This is the lower housing of a 27 A contactor. It holds the fixed magnet and coil, and carries the contact block. Origin in the middle of its mounting face; x across, y up, z toward the operator; mm.

- Mounting: four 4.2 thread-cutting screws from behind at (±30, ±20).
- Magnet: 48 wide, stack 20 to 20.5, square corners, yoke 8 high, on a 1 mm rubber pad.
- Coil bobbin: rests on the yoke; 2.9 screws at (0, ±23). Two tabs with leads leave toward +y at x ±10, above z 29.
- Return springs at (±34, 0): 9 outside, 7.6 inside, 26 long below a carrier at z 52.
- Contact block: 93 × 92, seated at z 56. Its keys reach y ±28.8 inside the housing. Two 4.2 screws at (±49, 0) clamp it from the front.
- The magnet shuts with a blow and holds with 120 N.
- Warm coil, 480 V contacts above; 20,000 a year.

Heat, repeated blows and nearby arcs point to a thermoset: BMC, compression-moulded. The box is 93 × 64 and 56 high, with 3 mm walls and floor, which leaves the block's keys 0.2 of play.

The magnet's pocket is 48.6 × 21.1, so the thickest stack still enters. Its corners have round reliefs, because the magnet's are square. The rim ends at z 11, while pad and yoke reach 3 + 1 + 8 = 12. The bobbin therefore rests on the yoke, not on the rim. Its bosses end 0.2 lower, at z 11.8, so that the screws press the bobbin on the yoke. With bosses at z 12 the screws would clamp it to them with 12 − 12 = 0 of squeeze on the yoke, and a slightly thin pad or yoke would leave the magnet loose to hammer; now the two together may be up to 0.2 thin before that happens.

The springs' posts rise to 52 − 26 = 26, with 6.8 mm pegs inside the coils. Ribs tie them to the magnet's rim, and they are hollow from behind to avoid thick sections.

Feet 14 high give the mounting screws 12 mm pilots. Side lugs, 109 across in all, hold 15 mm pilots for the front screws. Two notches in the upper wall let out tabs and leads. Wall roots are rounded by 1.5, ribs by 1.

The part in FreeCAD (millimetres):

```python
"""Contactor base."""

import math
import FreeCAD as App
import Part
from FreeCAD import Vector

DECK = 3
DRAFT = 1
ROOT_R = DECK / 2
RIB_R = 1
PILOT = {2.2: 1.7, 2.9: 2.6, 4.2: 3.8}  # 2.9 and 4.2 are 0.9 d at the mouth, for thermosets; the 4.2 pilots narrow to about 0.85 d, the 2.9 ones are straight; 2.2 is not used here
BODY_W = 93
BASE_L = 64
BODY_LUGS, BODY_LUG_D = [(s * 49, 0) for s in (-1, 1)], 11
BODY_FEET = [(x, y) for x in (-30, 30) for y in (-20, 20)]
BODY_FOOT = (10, 14)
BLOCK_Z = 56
MAGNET_W = 48
MAGNET_STACK = 20
MAGNET_LEG = 8
PAD_T = 1
STACK_MOST = MAGNET_STACK + 0.5  # a stack may be one lamination over
MAGNET_Z = DECK + PAD_T
BOBBIN_Z = MAGNET_Z + MAGNET_LEG
BOBBIN_H = 24
BOBBIN_SCREWS = [(0, s * 23) for s in (-1, 1)]
BOBBIN_SQUEEZE = 0.2  # the bosses end so far below the bobbin, so that its screws press it on the magnet's yoke
COIL_TAB_X = 10
COIL_TAB_Z = BOBBIN_H + 0.8
COIL_LEAD_Z = BOBBIN_Z + COIL_TAB_Z - 6
COIL_WINDOW_Z = COIL_LEAD_Z - 2
RETURN_X, RETURN_SEAT, RETURN_D = 34, 26, 9
UP = Vector(0, 0, 1)


def near(a, b):
    return abs(a - b) < 0.01


def levels(span, draft):
    """The two heights of a drafted body, the lower first, each with the inset of its sides there."""
    inset = abs(span[1] - span[0]) * math.tan(math.radians(draft))
    return sorted([(span[0], 0), (span[1], inset)])


def outline(width, height, r, z):
    """A rectangle about the z axis, with rounded corners."""
    x, y = width / 2 - r, height / 2 - r
    corners = [Vector(x, y, z), Vector(-x, y, z), Vector(-x, -y, z), Vector(x, -y, z)]
    arcs = [Part.ArcOfCircle(Part.Circle(c, UP, r), i * math.pi / 2, (i + 1) * math.pi / 2) for i, c in enumerate(corners)]
    edges = []
    for i, arc in enumerate(arcs):
        edges.append(arc.toShape())
        edges.append(Part.LineSegment(arc.EndPoint, arcs[(i + 1) % 4].StartPoint).toShape())
    return Part.Wire(edges)


def block(width, height, span, r=0, draft=DRAFT):
    """A rectangular body between two heights, with rounded corners if r is given; it narrows toward the second."""
    (low, low_inset), (high, high_inset) = levels(span, draft)
    if r:
        wires = [outline(width - 2 * inset, height - 2 * inset, r - inset, z) for z, inset in ((low, low_inset), (high, high_inset))]
        return Part.makeLoft(wires, True, True)
    x, y = width / 2 - low_inset, height / 2 - low_inset
    x2, y2 = width / 2 - high_inset, height / 2 - high_inset
    # A wedge tapers along its y axis, which is then turned up
    wedge = Part.makeWedge(-x, low, -y, -y2, -x2, x, high, y, y2, x2)
    return wedge.rotated(Vector(0, 0, 0), Vector(1, 0, 0), 90)


def peg(d, at, span, draft=DRAFT):
    """A round body between two heights; it narrows toward the second."""
    (low, low_inset), (high, high_inset) = levels(span, draft)
    return Part.makeCone(d / 2 - low_inset, d / 2 - high_inset, high - low, Vector(at[0], at[1], low))


def bobbin_boss():
    """The boss for the bobbin's screw on the +y side, with its end inside the wall."""
    wires = []
    for z, inset in levels((DECK, BOBBIN_Z - BOBBIN_SQUEEZE), DRAFT):
        r, end = 4 - inset, (BASE_L - DECK) / 2 - inset
        arc = Part.ArcOfCircle(Part.Circle(Vector(0, BOBBIN_SCREWS[1][1], z), UP, r), math.pi, 2 * math.pi)
        points = [arc.EndPoint, Vector(r, end, z), Vector(-r, end, z), arc.StartPoint]
        lines = [Part.LineSegment(a, b).toShape() for a, b in zip(points, points[1:])]
        wires.append(Part.Wire([arc.toShape()] + lines))
    return Part.makeLoft(wires, True, True)


def blend_corners(piece, radius, where):
    """Rounds the inside corners whose middle lies where given, by its distances from the centre in x and y, and its height."""
    edges = []
    for edge in piece.Edges:
        middle = edge.CenterOfMass
        if where(abs(middle.x), abs(middle.y), middle.z):
            edges.append(edge)
    return piece.makeFillet(radius, edges).removeSplitter()


def round_pocket(d, at, span, radius):
    """The core of a drafted round pocket from the first level of z to the second, with its end rounded."""
    core = peg(d, at, span)
    return core.makeFillet(radius, [e for e in core.Edges if near(e.CenterOfMass.z, span[1])])


seats, rim = [(s * RETURN_X, 0) for s in (-1, 1)], BOBBIN_Z - 1
reliefs = [(x * (MAGNET_W - 1) / 2, y * (STACK_MOST - 1) / 2) for x in (-1, 1) for y in (-1, 1)]  # for the magnet's square corners

base = block(BODY_W, BASE_L, (BLOCK_Z, 0), r=4)
base = base.fuse(block(math.dist(*BODY_LUGS) + BODY_LUG_D, BODY_LUG_D, (BLOCK_Z, 0), r=3)).removeSplitter()
base = base.cut(block(BODY_W - 2 * DECK, BASE_L - 2 * DECK, (BLOCK_Z, DECK), r=3))
for s in (-1, 1):  # for the coil's tabs, and the leads behind them
    window = block(10, 10, (BLOCK_Z, COIL_WINDOW_Z), draft=3)
    base = base.cut(window.translated(Vector(s * COIL_TAB_X, BASE_L / 2, 0)))
base = base.removeSplitter()
# The cavity's floor, the sides of the windows' sills, and the lugs' roots
base = blend_corners(base, ROOT_R, lambda x, y, z: (
    near(z, DECK)
    or (near(z, COIL_WINDOW_Z) and abs(x - COIL_TAB_X) > 1)
    or (near(z, BLOCK_Z / 2) and x < BODY_W / 2 and y < BODY_LUG_D / 2)))

# The magnet's rim is tied to the springs' posts, and the bobbin's bosses to the walls
ribs = [block(MAGNET_W + 6, STACK_MOST + 6, (DECK, rim), r=3.5), block(2 * RETURN_X, 7, (DECK, rim))]
posts = [peg(RETURN_D + 2, at, (DECK, RETURN_SEAT)) for at in seats]
base = base.multiFuse(ribs + posts).removeSplitter()
# Round their feet, up the corners beside the ties, and where the ties' tops meet the posts
base = blend_corners(base, RIB_R, lambda x, y, z: (
    (near(z, DECK) and x < 40 and y < 26)
    or (DECK + 1 < z < rim - 1 and x < RETURN_X and y < 4)
    or (near(z, rim) and y < 3)))

boss = bobbin_boss()
bosses = [boss, boss.rotated(Vector(0, 0, 0), UP, 180)]
feet = [peg(BODY_FOOT[0], at, (DECK, BODY_FOOT[1])) for at in BODY_FEET]
base = base.multiFuse(bosses + feet).removeSplitter()
# Along the floor, and where the bosses run into the walls
base = blend_corners(base, RIB_R, lambda x, y, z: (
    (near(z, DECK) and 18 < y < 26)
    or (x < 5 and 27 < y < 30 and z < BOBBIN_Z + 1)))

magnet = block(MAGNET_W + 0.6, STACK_MOST + 0.6, (rim, DECK))
base = base.cut(magnet.makeFillet(PAD_T, [e for e in magnet.Edges if not near(e.CenterOfMass.z, rim)]))
for at in reliefs:
    base = base.cut(round_pocket(DECK, at, (rim, DECK), PAD_T))
base = base.multiFuse([peg(RETURN_D - 2.2, at, (RETURN_SEAT, RETURN_SEAT + 6), draft=3) for at in seats]).removeSplitter()
for at in seats:
    base = base.cut(round_pocket(5, at, (0, RETURN_SEAT - 6), RIB_R))
for x, y in BOBBIN_SCREWS:
    base = base.cut(Part.makeCylinder(PILOT[2.9] / 2, BOBBIN_Z - DECK, Vector(x, y, DECK)))
for at in BODY_FEET:
    base = base.cut(peg(PILOT[4.2], at, (0, BODY_FOOT[1] - 2), draft=0.5))
for at in BODY_LUGS:
    base = base.cut(peg(PILOT[4.2], at, (BLOCK_Z, BLOCK_Z - 15), draft=0.5))

result = base.removeSplitter()
Part.show(result)
```
